One cylinder raises the boom of a spraying machine. I need its piston rod, 60 a year.

Counting from the cylinder's foot pin with the cylinder closed: the piston's socket for the rod has its floor at 126 mm and is 15 mm deep; the rod guide's wiper ends at 679 mm; the eye's pin is at 731 mm. The eye is a separate S355 piece with a flat, 41 x 128 mm, 40 mm short of its pin. It stays on the rod for good, while the piston must come off. Stroke is 437 mm.

The rod is pushed with up to 165 kN and pulled with 27 kN. Socket and rod guide will be made to suit your diameter. The same machine's jacks already use seals for 56 mm rods, and I'd like to stock only one size. Wet concrete and grit land on the rod while it is out.

Buckling sets the least diameter. Fully out, the pins are 1168 mm apart. A 56 mm rod over that whole length has a slenderness of 83, too low for Euler's formula; by Johnson's, with a yield strength of 305 MPa for C45, it buckles at about 560 kN, 3.4 times the push. A 40 mm rod would buckle at about 190 kN, barely above it. So 56 mm is sound, and it shares the jacks' seals.

From the socket's floor at 126 mm to the eye's flat at 691 mm the rod is 565 mm long. It is faced from ground C45 bar and hard chromed, because grit would score a bare surface and then the seals. C45 needs preheating before the eye is welded on. The upper end's face and last 10 mm are kept free of chrome, which would spoil the weld and give off poisonous fumes. The weld can reach past the taper, and the wiper stays 12 mm short of that end.

The piston's end has an M20 thread, 40 mm deep, for one screw through the piston; 27 kN on its 245 mm² is 110 MPa. Both ends taper from 56 to 53 mm over 4 mm. At the lower end this leads the rod into seals and socket, and at the upper it leaves room for weld.

The model, in CadQuery:

```python
"""Lift rod. z = 0 is its piston end, on the socket's floor, 126 mm from the foot's pin with the cylinder closed; z runs toward the eye."""

import cadquery as cq

ROD_D = 56
LIFT_CAP_T = 25
PISTON_L = 50
PISTON_SEAT = 15
LIFT_CAP_NOSE = 26
ROD_THREAD = 40
LEAD_IN = 4
BOSS_FLAT = 40
LIFT_CLOSED = 731
LIFT_PISTON_LOW = BOSS_FLAT + LIFT_CAP_T + LIFT_CAP_NOSE


def turned(profile):
    """A turned piece, from the corners (diameter, z) of its half section."""
    return (
        cq.Workplane("XZ")
        .polyline([(d / 2, z) for d, z in profile])
        .close()
        .revolve(360, (0, 0, 0), (0, 1, 0))
    )


def rod_profile(length):
    return [(0, 0), (ROD_D - 3, 0), (ROD_D, LEAD_IN), (ROD_D, length - LEAD_IN), (ROD_D - 3, length), (0, length)]


LIFT_ROD_L = LIFT_CLOSED - BOSS_FLAT - LIFT_PISTON_LOW - PISTON_L + PISTON_SEAT

rod = turned(rod_profile(LIFT_ROD_L)).cut(cq.Workplane("XY").circle(20 / 2).extrude(ROD_THREAD))

result = rod
```
